Upper half of a clamp that fixes 38 mm round arm members to the frame and motor mounts of a multirotor sprayer. There are eight on each aircraft, 80,000 a year.

Datum: the member's axis, at the middle of the clamp. Up is toward this half, though on the motor mounts it hangs below the member.

1. The lower half exists. Its joint face lies 0.5 mm below the axis.
2. Four M4 x 12 screws come up through it, at 15 mm along and 24.5 mm across, each way. Their heads bear 4.5 mm below the axis.
3. Worst load: 136 N of rotor lift, 722 mm from the datum along the arm, which is 98 N m.
4. In two of the eight places the member has a 4.2 mm hole in its wall, on the cap's centreline. A 4 x 8 mm dowel held by the cap must enter it to stop rotation, its tip 16 mm from the axis.
5. Covers leave 27 mm above the axis and 30 mm to each side.
6. Outdoors, wet.

The 98 N m tries to lift one end of the cap. Over a clamp 46 mm long the pressure acts on a lever of about 31 mm, so the force is 98 / 0.031 = 3.2 kN, or 1.6 kN for each of the two screws at that end.

Threads for that load fit in bosses 8.5 mm high, where each screw engages 7 mm. Tapping the cap also saves nuts under the covers.

At 80,000 a year I die-cast it in A380: a half-round arch 2.5 mm thick with a flange on each side, drafted 2°. Its face stops 0.5 mm above the axis. That leaves 1 mm between the halves, so the screws squeeze the member and not the joint.

A boss on the crown holds the dowel in a reamed 3.97 mm hole. The hole's floor, 24 mm from the axis, sets the tip at 16 mm. Every cap has this seat, though only two use it, so one part serves all eight places. Its top is 26.2 mm up, under the covers.

CAD program (FreeCAD, mm):

```python
"""Clamp cap."""

import math
import FreeCAD as App
import Part
from FreeCAD import Vector

TUBE_D = 38
ROOT_BORE = 32
CLAMP_L = 46
CLAMP_GAP = 0.5
CLAMP_WALL = 2.5
CLAMP_EAR = 29
CLAMP_SCREWS = [(x, y) for x in (-15, 15) for y in (-24.5, 24.5)]
CLAMP_BOSS = 8.5
DOWEL_SEAT = 3.97
DOWEL_R = (ROOT_BORE / 2, ROOT_BORE / 2 + 8)  # its tip and the floor of its seat, from the arm's axis


def tan(degrees):
    return math.tan(math.radians(degrees))


def sketch(x, y, r, z):
    """A rounded rectangle about the Z axis, reaching x and y to each side."""
    corners = [(x - r, y - r, 0), (r - x, y - r, 90), (r - x, r - y, 180), (x - r, r - y, 270)]
    arcs = []
    for cx, cy, start in corners:
        angles = [math.radians(start + a) for a in (0, 45, 90)]
        arcs.append([Vector(cx + r * math.cos(a), cy + r * math.sin(a), z) for a in angles])
    edges = []
    for arc, following in zip(arcs, arcs[1:] + arcs[:1]):
        edges.append(Part.Arc(*arc).toShape())
        edges.append(Part.LineSegment(arc[2], following[0]).toShape())
    return Part.Wire(edges)


def lofted(wires):
    """Straight-sided loft; its flat sides are true planes."""
    faces = []
    for face in Part.makeLoft(wires, True, True).Faces:
        centre = face.CenterOfMass
        if not isinstance(face.Surface, Part.Plane) and min(abs(centre.x), abs(centre.y)) < 1e-3:
            points = [v.Point for v in face.OuterWire.OrderedVertexes]
            face = Part.Face(Part.makePolygon(points + points[:1]))
        faces.append(face)
    return Part.Solid(Part.Shell(faces))


def pad(x, y, r, z0, z1, draft):
    """The outline at z0 extruded to z1, narrowing by the draft."""
    by = (z1 - z0) * tan(draft)
    return lofted([sketch(x, y, r, z0), sketch(x - by, y - by, r - by, z1)])


def peg(d, z0, z1, draft, at=((0, 0),)):
    """A round boss, d across at z0, narrowing toward z1."""
    return [Part.makeCone(d / 2, d / 2 - (z1 - z0) * tan(draft), z1 - z0, Vector(x, y, z0)) for x, y in at]


def along_x(d):
    return Part.makeCylinder(d / 2, 2 * CLAMP_L, Vector(CLAMP_L, 0, 0), Vector(-1, 0, 0))


def dowel_seat():
    """Reamed to a floor, which sets how far the dowel stands out."""
    floor = DOWEL_R[1]
    return [
        Part.makeCylinder(DOWEL_SEAT / 2, floor - 10, Vector(0, 0, 10)),
        Part.makeCone(1.9, 0, 1.15, Vector(0, 0, floor)),
    ]


def clamp_shell(flange):
    """Half of a tube clamp, not yet hollowed: an arch with a flange on each side."""
    shell = along_x(TUBE_D + 2 * CLAMP_WALL)
    shell = shell.fuse(Part.makeBox(2 * CLAMP_L, 2 * CLAMP_L, flange, Vector(-CLAMP_L, -CLAMP_L, 0)))
    return shell.common(pad(CLAMP_L / 2, CLAMP_EAR, 5, CLAMP_GAP, 30, 2)).removeSplitter()


raw = False

cap = clamp_shell(3)
cap = cap.multiFuse(peg(8.6, 2, CLAMP_BOSS, 2, CLAMP_SCREWS) + peg(9, TUBE_D / 2, DOWEL_R[1] + 2.2, 2))
cap = cap.removeSplitter().cut(along_x(TUBE_D))
if not raw:
    for x, y in CLAMP_SCREWS:
        cap = cap.cut(Part.makeCylinder(2, CLAMP_BOSS + 1, Vector(x, y, 0)))
    for tool in dowel_seat():
        cap = cap.cut(tool)

result = cap.removeSplitter()
Part.show(result)
```
